The battery of our small indoor drone slides in from the tail under the flight board, and it mustn't rattle. We need a soft piece between the two that stays with the board when the battery comes out.

Measure down from the board's underside. The battery's flat top lies at 3.85 mm. Between them is a fixed roof, from 1.65 to 3.25 mm, with a round window 10.6 mm in diameter centred under the board. The battery's front edge is rounded to 1.5 mm, and it rubs past at every change. Indoor use; 50,000 a year.

Foam takes up the battery's thickness tolerance without pressing hard on a soft pouch. I cut it from self-adhesive strip on a die, so it sticks to the board and needs no other fixing.

A plain disc suits the round window and can be stuck on at any angle. At 10 mm in diameter it has 0.3 mm of room all round, and the window's edge backs it up when the sliding battery drags on it.

It is 5 mm thick in a 3.85 mm space, so the battery squeezes it by 1.15 mm, or 23%. That stays below the 1.5 mm round on the battery's front edge, which therefore rides under the foam and doesn't butt against it.

CAD program (FreeCAD, mm):

```python
"""Cell pad. Self-adhesive foam under the board; it reaches down through the cradle's roof and keeps the cell from rattling. Drawn free, with z upward from its lower face; the upper face, at z = 5, sticks to the board's underside. The cell squeezes it by 1.15."""

import FreeCAD as App
import Part
from FreeCAD import Vector

PAD_D = 10
PAD_T = 5

pad = Part.makeCylinder(PAD_D / 2, PAD_T)

result = pad
Part.show(result)
```
